- The lower bearing of a splined shaft that slides up and down inside a fixed steel post.
- Datum: the shoulder where the shaft's teeth end. Below it the shaft has a plain end, 24 across and 27 long, with an M10 thread 22 deep.
- The post's honed bore is 35. Higher up it narrows to splines of 31 inside.
- Stroke 200, greased, several times a minute. At the lowest point the shoulder is 75 above the floor.
- Side load in hard use: 3.4 kN at mid-stroke and 9.2 kN at the top. An emergency stop at mid-stroke: 8 kN.
- When the deck is off, a spring pushes the shaft up with 2 kN. This part must then catch on the post's splines and hold it.
- It should push grease up the bore ahead of it.
- 20 a year.

Steel sliding on steel would score the honed bore, so the guide is phosphor bronze, turned all over. At 34.94 mm across it has 0.06 mm of play in the post.

It is 36 mm long. At the top of the stroke the pressure is 9,200 / (34.94 × 34.7) = 7.6 MPa, which is light for greased bronze.

The cup-shaped bore is 24.02 mm across and 28 mm deep, 1 mm deeper than the shaft's end is long. The rim therefore seats on the shoulder, not on the floor of the cup. One countersunk M10 screw through the 8 mm floor draws it tight, with its head sunk inside the guide.

The lower edge has a 1 mm chamfer. The upper edge is broken by only 0.3 mm, which leaves a broad face to push grease and to catch on the splines, since 34.94 mm can't pass a 31 mm hole.

CAD program (CadQuery, mm):

```python
"""Guide. Runs in the post as the spline shaft's second bearing. It meets the post's teeth only with the deck's push rods off, when it cages the spring. Its lower end lies on z = 0, and its rim meets the shaft's shoulder at z = 36."""

import cadquery as cq

POST_BORE = 35
SPLINE_JOURNAL = (24, 27)
GUIDE_D, GUIDE_L, GUIDE_FLOOR = POST_BORE - 0.06, 36, 8
END_SCREW = 10
SUNK_HEAD = {3: (6.72, 1.86, 2), 6: (13.44, 3.72, 4), 10: (22.4, 6.2, 6), 12: (26.88, 7.44, 8)}  # ISO 10642: head, height, key
CLEAR = {3: 3.4, 4: 4.5, 5: 5.5, 6: 6.6, 8: 9, 10: 11, 12: 13.5}
LEAD_IN = 0.5


def turned(outside, inside):
    """Revolves a ring about z from its two profiles, each given from below."""
    return cq.Workplane("XZ").polyline(outside + inside[::-1]).close().revolve(360, (0, 0), (0, 1))


SINK_D = SUNK_HEAD[END_SCREW][0]


def guide_section():
    r, seat, bore, sink = GUIDE_D / 2, SPLINE_JOURNAL[0] / 2 + 0.01, CLEAR[END_SCREW] / 2, SINK_D / 2
    return ([(r - 1, 0), (r, 1), (r, GUIDE_L - 0.3), (r - 0.3, GUIDE_L)],
            [(sink, 0), (bore, sink - bore), (bore, GUIDE_FLOOR), (seat, GUIDE_FLOOR), (seat, GUIDE_L - LEAD_IN), (seat + LEAD_IN, GUIDE_L)])


result = turned(*guide_section())
```
